The tray houses a robot vacuum's main roller and leads its dirt to the bin. Datum: roller axis; x right from the robot's centreline, seen from below with the nose ahead.

- Roller: 18.2 mm radius, x −76.6 to 76, 1,200 rpm, fitted from below. At the right a 6.1 mm hub runs on to x 79.3.
- Right end: a 12 mm square bearing block, x 79.5 to 88.5.
- Left end: a drive with its face at x −82 and a 15.6 mm neck on the axis. Its screws pass 17 behind and 17 up, and 24.5 ahead and 6.6 up. Jam torque is 0.2 N m.
- Chassis posts, tops 2.6 up: x −25 and 75, 31 ahead; x −88, 25 behind.
- Bin face: 34 to 34.7 behind. Its inlet: 64 wide, 6.1–18.6 up. A foam frame, 74 by 24 by 5, must stay squeezed by a quarter.
- A connector, 4.4 by 15, faces the bin at x 90.2, 23.1 up.
- Guard latches, 13 wide: x −43 and 45, 4.6 below.
- The guard's scraper and its clamp: at the tray's rim 17.5 to 24 behind, from 3.8 below. Four clamp bosses, 21.1 to 25.9 behind, reach 0.7 up.

One ABS moulding can be trough, duct and bearing support together, so dirt meets no joint between roller and bin. Walls are about 2 mm.

The trough has a radius of 18.8 mm, 0.6 mm outside the bristles. Behind it a duct of 64 by 14 mm runs straight through the rear wall, formed by a slide. Round its mouth the foam sits in a seat 0.9 mm deep. The wall's face is 32 mm behind the axis, so the foam has 2.9 to 3.6 mm of room and is squeezed by at least 1.4 mm, just over a quarter.

The drive's screws enter two ears on an end plate 4.4 mm thick. They are 42.8 mm apart, so a jam puts 0.2 N m / 42.8 mm = 4.7 N on each.

At the other end the block drops into a pocket that narrows from 12.4 to 12.2 mm, flared to guide it in. Windows in the rear wall take latches and connector.

The part in CadQuery (millimetres):

```python
"""Roller tray. The robot lies on its back: z points to the floor and y to the nose; the roller's axis is at y = -19, z = 58.6."""

import cadquery as cq

WALL = 2.5
PLATE = 2
DRAFT = 1
LEAST_DRAFT = 0.6
COVE_R = 1
PLAY = 0.2
PILOT = 1.75
BOSS_D = 5
CLEAR_D = 2.4
BELLY_Z = 66
ROLLER_AT = (1, -19, 58.6)
GUARD_X, GUARD_Y, GUARD_Z = (-81.7, 93.7), (-51.6, 5.2), 67.5
LATCH_X = (ROLLER_AT[0] - 44, ROLLER_AT[0] + 44)
TRAY_X, TRAY_REAR_Y, DECK_Z, TROUGH_R = -79.5, -51, 54, 18.8
NECK_D, TRAY_EAR_T = 15.6, 4.4
TRAY_SCREWS = [(-25, 12), (75, 12), (-88, -44)]
DUCT_X, DUCT_Z, DUCT_SEAT = 32, (40, 54), 0.9
BLOCK_X = 79.5
BLOCK_SIZE = (12, 9)
DRIVE_X = -82
DRIVE_EARS = [(-17, 17), (24.5, 6.6)]
BIN_SEAM_Z = 28
CONTACT_X = 90.2
CONTACT_SIZE = (4.4, 15)


def rect(x0, x1, y0, y1, r=0):
    sketch = cq.Sketch().push([((x0 + x1) / 2, (y0 + y1) / 2)]).rect(x1 - x0, y1 - y0).reset()
    return sketch.vertices().fillet(r).reset() if r else sketch


def discs(d, *places):
    return cq.Sketch().push(places).circle(d / 2).reset()


def drafted(profile, z0, z1, draft=DRAFT, on="XY"):
    """The profile has its size at z0 and narrows toward z1."""
    solid = cq.Workplane(on).placeSketch(profile).extrude(abs(z1 - z0), taper=draft)
    if z1 < z0:
        solid = solid.mirror(on)
    return solid.translate(cq.Workplane(on).plane.zDir * z0)


def cove(part, radius):
    """Rounds the inside corners of the part as far as it is built: the edges at which it turns inward by over 30 degrees."""
    solid = part.solids().val()
    sharp = []
    for edge in solid.Edges():
        faces = edge.ancestors(solid, "Face").Faces()
        middle = edge.positionAt(0.5)
        a, b = faces[0].normalAt(middle), faces[-1].normalAt(middle)
        if a.cross(b).Length > 0.5 and solid.isInside(middle + (a - b) * 0.01):
            sharp.append(edge)
    return part.newObject(sharp).fillet(radius)


ALONG_X = "YZ"  # sketches in y and z
ALONG_MINUS_Y = "XZ"  # sketches in x and z; its heights are -y
TOP = BELLY_Z + 3  # clear of the tray on the floor's side; cuts from there start here
ROLLER_Y, ROLLER_Z = ROLLER_AT[1:]
GUARD_UNDER = GUARD_Z - PLATE
TRAY_TOP, LATCH_Z = GUARD_UNDER - 0.1, 63.2
TRAY_EARS = [(ROLLER_Y + u, ROLLER_Z - v) for u, v in DRIVE_EARS]
CONTACT_Z = BIN_SEAM_Z + CONTACT_SIZE[1] / 2


def duct_seal_plan(gap=0):
    return rect(-DUCT_X - 5 - gap, DUCT_X + 5 + gap, DUCT_Z[0] - 5 - gap, DUCT_Z[1] + 5 + gap, 3)


def make_roller_tray():
    r, deck, rear = TROUGH_R + PLATE, DECK_Z + PLATE, TRAY_REAR_Y
    x0, x1, (w, length) = TRAY_X, BLOCK_X - 0.2, BLOCK_SIZE
    part = drafted(rect(x0, GUARD_X[1] - 0.1, rear, GUARD_Y[1]), DECK_Z, deck, 0)

    # trough, duct, rear wall, and the pocket of the bearing block
    trough = drafted(discs(2 * r, (ROLLER_Y, ROLLER_Z)), x0 - 1, x1 + 1, 0, ALONG_X).intersect(
        drafted(rect(x0, x1, -60, 20), DECK_Z, 30, LEAST_DRAFT)
    )
    wall = rect(x0, GUARD_X[1] - 0.1, rear, rear + 2.2)
    part = (
        part.union(trough)
        .union(drafted(rect(x0, x1, ROLLER_Y - r, ROLLER_Y + r), deck, TRAY_TOP))
        .union(drafted(rect(-DUCT_X - PLATE, DUCT_X + PLATE, rear + 1, ROLLER_Y), DECK_Z, DUCT_Z[0] - PLATE))
        .union(drafted(wall, deck, BELLY_Z - WALL - 0.1, LEAST_DRAFT))
        .union(drafted(wall, DECK_Z, BIN_SEAM_Z - 3, LEAST_DRAFT))
    )
    for x in LATCH_X:
        part = part.union(drafted(rect(x - 10, x + 10, rear, rear + 2.2), deck, LATCH_Z + PLATE, LEAST_DRAFT))
    cradle = rect(x1 - 1, BLOCK_X + length + 2, ROLLER_Y - w / 2 - 2, ROLLER_Y + w / 2 + 2)
    part = part.union(drafted(cradle, deck, TRAY_TOP - 1.4)).union(drafted(cradle, DECK_Z, ROLLER_Z - w / 2 - PLATE))
    part = cove(part, COVE_R)

    # the ears, and the drive's end plate
    part = (
        part.union(drafted(rect(x0, x0 + TRAY_EAR_T, 0, TRAY_EARS[1][0] + 3), DECK_Z, deck, 0))
        .union(cq.Workplane(origin=(0, 0, DECK_Z)).pushPoints([(-25, 7.5), (75, 7.5)]).slot2D(9 + 7, 7, 90).extrude(PLATE))
        .union(cq.Workplane(origin=(0, 0, DECK_Z)).center(-82.5, -44).slot2D(11 + 7, 7).extrude(PLATE))
    )
    for (y, z), (y0, y1) in zip(TRAY_EARS, ((TRAY_EARS[0][0] - 3.5, ROLLER_Y), (ROLLER_Y, TRAY_EARS[1][0] + 3))):
        part = part.union(drafted(rect(x0, x0 + TRAY_EAR_T, y0, y1), DECK_Z, z - 3.2, LEAST_DRAFT))
    part = part.union(drafted(discs(BOSS_D, *TRAY_EARS), x0 + 1, DRIVE_X, 1, ALONG_X))

    hollow = (
        cq.Workplane(ALONG_X, origin=(x0, 0, 0))
        .moveTo(ROLLER_Y - TROUGH_R, ROLLER_Z)
        .threePointArc((ROLLER_Y, ROLLER_Z - TROUGH_R), (ROLLER_Y + TROUGH_R, ROLLER_Z))
        .lineTo(ROLLER_Y + TROUGH_R + 0.15, TOP)
        .lineTo(ROLLER_Y - TROUGH_R - 0.15, TOP)
        .close()
        .extrude(x1 - x0)
        .intersect(drafted(rect(x0 + 1.8, x1 - 1.8, -60, 20), TOP, 30, LEAST_DRAFT))
        .faces("<X or >X")
        .edges("not >Z")
        .fillet(COVE_R)
    )
    part = (
        part.cut(hollow)
        # room for the guard's scraper and clamp
        .cut(drafted(rect(x0 - 1, x1 + 1, ROLLER_Y - r - 1, ROLLER_Y - TROUGH_R + 3), TOP, 62))
        .cut(drafted(rect(x1 - 0.1, BLOCK_X + length + 0.3, ROLLER_Y - w / 2 - 0.25, ROLLER_Y + w / 2 + 0.25), TOP, ROLLER_Z - w / 2, LEAST_DRAFT))
        # the block's lead-in
        .cut(drafted(rect(x1 - 0.1, BLOCK_X + length + 1.2, ROLLER_Y - w / 2 - 1.15, ROLLER_Y + w / 2 + 1.15), TRAY_TOP - 1.4, TRAY_TOP - 3.4, 30))
        .cut(drafted(rect(x1 - 4, x1 + 1, ROLLER_Y - 3.8, ROLLER_Y + 3.8), TOP, DECK_Z + 0.5))
        .cut(drafted(rect(-DUCT_X, DUCT_X, *DUCT_Z, 2), -rear + 1, -ROLLER_Y + 2, LEAST_DRAFT, ALONG_MINUS_Y))
        .cut(drafted(duct_seal_plan(PLAY), -rear, -rear - DUCT_SEAT, LEAST_DRAFT, ALONG_MINUS_Y))
    )
    windows = [rect(x - 7, x + 7, LATCH_Z - 3.5, LATCH_Z + 0.1) for x in LATCH_X]
    windows.append(cq.Sketch().push([(CONTACT_X, CONTACT_Z)]).rect(*CONTACT_SIZE).reset())
    for window in windows:
        part = part.cut(drafted(window, -rear + 1, -rear - 3, 0, ALONG_MINUS_Y))
    return (
        part.cut(drafted(discs(NECK_D + 2 * PLAY, (ROLLER_Y, ROLLER_Z)), DRIVE_X, x0 + 3, 0, ALONG_X))
        .cut(drafted(discs(PILOT, *TRAY_EARS), DRIVE_X, x0 + TRAY_EAR_T + 0.1, 0, ALONG_X))
        .cut(drafted(discs(CLEAR_D, *TRAY_SCREWS), DECK_Z, deck, 0))
    )


result = make_roller_tray()
```
